A pipe roller turns on two 6002 ball bearings over a fixed 15 mm axle, midway between two cheeks 60 mm apart, which are welded to a sole and a back. The bearings' outer faces are 50 mm apart and flush with the roller. Something must keep the roller from wandering against either cheek without braking it. The inner rings are about 20.4 mm across. Side loads are slight, from pipes that creep as they turn. Two go in each roller and four in a machine, which makes 240 a year.

Five millimetres remain on each side of the roller, and only the bearing's inner ring stands still there. A plain ring on the axle fills the gap. Its outside diameter is the one real choice: at 20 mm it stays within the inner ring, whereas a wider one would rub on the seal or the turning outer ring.

The length is 4.9 mm, so at a true 60 mm gap the pair leaves 0.2 mm of play in all and the cheeks don't squeeze the bearings. Weld shrinkage can draw the cheeks in by more than that, so the gap is measured at the axle after welding, and the cheeks are straightened back to 60 mm before the roller goes in. The 15.1 mm bore slides over the axle by hand.

The load is negligible, so mild steel will do. The ring is turned and parted off from bar, then zinc plated against rust.

CAD program (build123d, mm):

```python
"""Roller spacer."""

import math
from functools import cache
from build123d import *

ADD = Mode.ADD
ROLLER_W = 50
CHEEK_GAP = 60


def turn(profile, breaks=(), size=0.5, mode=ADD):
    """A profile of (diameter, z) revolved about Z, with the corners named in breaks chamfered."""
    points = [(d / 2, z) for d, z in profile]
    with BuildSketch(Plane.XZ) as sketch:
        Polygon(*points, align=None)
        if breaks:
            chamfer([v for v in sketch.vertices() if any(math.dist((v.X, v.Y), points[k]) < 1e-4 for k in breaks)], size)
    revolve(sketch.sketch, Axis.Z, mode=mode)


def sleeve(bore, d, z, edge=0.5):
    turn([(bore, z[0]), (d, z[0]), (d, z[1]), (bore, z[1])], range(4) if edge else (), edge)


@cache
def make_roller_spacer():
    with BuildPart() as p:
        sleeve(15.1, 20, (0, (CHEEK_GAP - ROLLER_W) / 2 - 0.1), 0)
    return p.part


result = make_roller_spacer()
```
